- Side wall of a small four-wheeled robot's welded hull. It carries two wheel drives. Left and right are the same part; 20 a year.
- Datum: ground level and mid-length, in mm.
- Welded to a folded floor-and-ends sheet whose outside runs through (±434, 440), (±466, 238), (±436, 146), and to a deck resting at height 440. Fillet welds have 5 mm legs. Lids on the end walls stand 6 off that sheet.
- Wheel axes at (±284, 266). At each: an 80 mm spigot from both faces; on a 100 circle, four M8 screws at 45° pass through into the gearbox, four at 0° end in this wall, and two M4 at 22.5° and 202.5° hold the gearbox from outside, under a 124 mm flange.
- Earth stud M4 on the inner face at (340, 384).
- Two bulkheads of 4 mm sheet are welded to the inner face, from ±186 to ±190, between the floor and height 306; a lip at their top runs out to ±220.
- Two rubber battery buffers, 24 wide and 120 high, are glued to the inner face at (±93, 232).
- Worst wheel load: 340 N m of tilting at one seat.
- Must stay watertight, and as light as possible.

The tilting load sets the thickness. Eight M8 screws on a 50 mm radius see at most 2 × 340 / (8 × 0.05) = 1.7 kN each, and four of them need thread in the wall itself. 10 mm of 6061-T6 plate gives them just over six turns, as the screws end 2 short of the inner face, and welds well.

Full thickness is only needed round the seats, along the edges, and where the bulkheads and the battery buffers meet the wall. Eight pockets on the inner face go 6 deep and leave a 4 mm skin, which saves about 1.8 kg a side. The earth thread sits in a rib between two of them and stops short of the outer face.

The outline is laser-cut and stands 6 proud of the folded sheet. That gives the fillet welds a ledge and brings the wall's edge level with the lids. The 80 mm bores are milled after welding, and the seat faces round them are skimmed square to the axle, inside and out, so that distortion does not tilt the wheels: their tilt follows the faces, not the bores. The M4 holes are countersunk, because the flange covers them.

The model, in build123d:

```python
"""Hull side. x is the hull's length, y its height. It stands proud of the tub, for the fillet welds."""

import math
from build123d import *

PITCH = {2.5: 0.45, 3: 0.5, 4: 0.7, 5: 0.8, 6: 1, 8: 1.25, 10: 1.5, 12: 1.5, 16: 1.5, 20: 1.5}
TAP_DRILL = {2.5: 2.05, 3: 2.5, 4: 3.3, 5: 4.2, 6: 5, 8: 6.8, 10: 8.5, 12: 10.5, 16: 14.5, 20: 18.5}
CLEARANCE = {2.5: 2.9, 3: 3.4, 4: 4.5, 5: 5.5, 6: 6.6, 8: 9, 10: 11}
COUNTERBORE = {3: 6, 4: 7.5, 5: 9.5, 6: 11, 8: 14}
BLIND = 6.3  # depth of a thread that must not pierce a 10 mm wall of the hull
SIDE_T = 10
FLOOR_Z, NOSE_Z, HULL_TOP, TOP_Y = 146, 238, 440, 434
LEAN, CHIN = 9, 18  # the end walls lean back above the nose and are cut away below it
NOSE_Y = TOP_Y + (HULL_TOP - NOSE_Z) * math.tan(math.radians(LEAN))
FLOOR_Y = NOSE_Y - (NOSE_Z - FLOOR_Z) * math.tan(math.radians(CHIN))
DECK_Y = 440
PANEL_T = 4
GASKET_T = 2
SIDE_POCKETS, SIDE_WALL = [(-77, 77, 164, 296), (-178, 178, 306, 428)] + [(*sorted((s * a, s * b)), z0, z1) for s in (-1, 1) for a, b, z0, z1 in ((109, 178, 164, 296), (198, 324, 346, 428), (356, 416, 346, 428))], 4
EARTH_AT = (340, 384)
WHEEL_Y = 284
TYRE_R = 266
GEAR_SPIGOT = 80
GEAR_PCD = 100
MOTOR_HOLD = 22.5


def polar(radius, angle):
    return radius * math.cos(math.radians(angle)), radius * math.sin(math.radians(angle))


def spots(points, z=0, down=False):
    """Places on the level z; a screw there stands head up, or head down."""
    return [Location((x, y, z), (180 * down, 0, 0)) for x, y in points]


def ring(pcd, count, start=0, z=0, down=False):
    return spots([polar(pcd / 2, start + 360 * k / count) for k in range(count)], z, down)


def section(*corners):
    """Half section of a turned piece, from corners (diameter, z) or (diameter, z, chamfer)."""
    at, points = [Vector(c[0] / 2, c[1]) for c in corners], []
    for k, corner in enumerate(corners):
        sides = (at[k - 1], at[(k + 1) % len(at)])
        points += [at[k] + (side - at[k]).normalized() * corner[2] for side in sides] if len(corner) > 2 else [at[k]]
    with BuildSketch(Plane.XZ) as half:
        Polygon(*[(p.X, p.Y) for p in points], align=None)
    return half.sketch


def outline(corners, plane=Plane.XY):
    """A flat outline from corners (x, y) or (x, y, radius)."""
    with BuildSketch(plane) as flat:
        Polygon(*[c[:2] for c in corners], align=None)
        for corner in (c for c in corners if len(c) > 2):
            fillet(flat.vertices().sort_by_distance((*corner[:2], 0))[0], corner[2])
    return flat.sketch


def beside(points, distance):
    """The corners of a line that runs that far to the left of the line through points."""
    at = [Vector(*p[:2]) for p in points]
    left = [(b - a).normalized().rotate(Axis.Z, 90) for a, b in zip(at, at[1:])]
    moves = [left[0], *[(a + b) / (1 + a.dot(b)) for a, b in zip(left, left[1:])], left[-1]]
    return [((p + m * distance).X, (p + m * distance).Y) for p, m in zip(at, moves)]


class Bore(BasePartObject):
    """A hole below the place where it is put, from its half section."""

    def __init__(self, *corners):
        super().__init__(Solid.revolve(section((0, corners[0][1]), *corners, *([(0, corners[-1][1])] if corners[-1][0] else [])).face(), 360, Axis.Z), mode=Mode.SUBTRACT)


def point(d, z):
    return (d, z), (0, z - d / 2 * math.tan(math.radians(20)))


def tapped(size, depth, through=False):
    Bore((size, 0), (size, -depth), *(() if through else ((TAP_DRILL[size], -depth), *point(TAP_DRILL[size], -depth - 2 * PITCH[size]))))


def screw_hole(size, depth, sunk=0):
    Bore(*([(COUNTERBORE[size], 0), (COUNTERBORE[size], -sunk)] if sunk else []), (CLEARANCE[size], -sunk), (CLEARANCE[size], -depth))


def countersunk(size, depth):
    Bore((2.24 * size, 0), (CLEARANCE[size], (CLEARANCE[size] - 2.24 * size) / 2), (CLEARANCE[size], -depth))


def drilled(d, depth, blind=False):
    Bore((d, 0), *(point(d, -depth) if blind else [(d, -depth)]))


def rounded(length, width, radius, x=0, y=0):
    return [(x + u * length / 2, y + v * width / 2, radius) for u, v in ((1, -1), (1, 1), (-1, 1), (-1, -1))]


TUB_LINE = [(-TOP_Y, HULL_TOP), (-NOSE_Y, NOSE_Z), (-FLOOR_Y, FLOOR_Z), (FLOOR_Y, FLOOR_Z), (NOSE_Y, NOSE_Z), (TOP_Y, HULL_TOP)]

edge = beside(TUB_LINE, -(GASKET_T + PANEL_T))
with BuildPart() as piece:
    extrude(outline([(-DECK_Y, HULL_TOP, 2), *[(*p, 12) for p in edge[1:-1]], (DECK_Y, HULL_TOP, 2)]), SIDE_T, dir=(0, 0, 1))
    for x0, x1, y0, y1 in SIDE_POCKETS:
        extrude(outline(rounded(x1 - x0, y1 - y0, 11, (x0 + x1) / 2, (y0 + y1) / 2)), SIDE_T - SIDE_WALL, dir=(0, 0, 1), mode=Mode.SUBTRACT)
    with Locations(*spots([(-WHEEL_Y, TYRE_R), (WHEEL_Y, TYRE_R)], SIDE_T)):
        with Locations(*ring(GEAR_PCD, 2, MOTOR_HOLD)):
            countersunk(4, SIDE_T)
        drilled(GEAR_SPIGOT, SIDE_T)
        with Locations(*ring(GEAR_PCD, 4, 45)):
            screw_hole(8, SIDE_T)
        with Locations(*ring(GEAR_PCD, 4)):
            tapped(8, SIDE_T, through=True)
    with Locations(*spots([EARTH_AT], down=True)):
        tapped(4, BLIND)

result = piece.part
```
